- End fitting of a satellite's antenna boom. It holds the cross tube on which the antenna's pointing drives hang.
- Datum: the boom's axis, and the outer face of its end plate (16 mm thick, 145 mm across).
- The cross tube is 40 mm outside. Its axis crosses the boom's at right angles, 84 mm beyond that face.
- The tube passes through this part and ends 15 mm past the boom's axis.
- Both joints are welded.
- The drives react with up to 60 N m, about the cross tube or about the boom's direction. Launch loads go another way.
- Two a year.

The fitting only has to hold a tube square to the boom, 84 mm off its end. One flat plate does this, standing on edge in the boom's middle plane. It is laser-cut from 12 mm 6061-T6.

The plate is 100 mm wide where it meets the end plate, which leaves a long weld inside the 145 mm disc. It ends in a 100 mm round about the cross tube, with 30 mm of metal beside the hole. The hole is 40.4 mm: 0.2 mm a side for a raw tube and its weld.

Twist about the boom's direction is the harder case for a plate. At the weld it gives 3 x 60,000 / (100 x 12²) = 12.5 MPa. Torque about the cross tube acts in the plate's strong direction and gives only 3 MPa. As the tube stands 9 mm proud of the far side, it can be welded on both faces.

The model, in FreeCAD:

```python
"""Boom head.

The origin is on the cross tube's axis, in the face where the tube enters.
x points outward along the boom, and z along the tube to its free end.
The end plate's outer face is at x = -84, and the boom's axis at y = 0, z = 6.
"""

import FreeCAD as App
import Part
from FreeCAD import Vector

WIDE_BOND = 0.4  # bond line or weld gap on the diameter, where a side is raw tube, rolled, folded or laser-cut
STUB_D = 40
BOOM_L = 2890
BOOM_END = 2790
HEAD_T = 12
END_PLATE_T = 16

x0 = BOOM_END + END_PLATE_T - BOOM_L

head = Part.makeCylinder(100 / 2, HEAD_T)
block = Part.makeBox(-x0, 100, HEAD_T, Vector(x0, -50, 0))
hole = Part.makeCylinder((STUB_D + WIDE_BOND) / 2, HEAD_T)

result = head.fuse(block).cut(hole).removeSplitter()
Part.show(result)
```
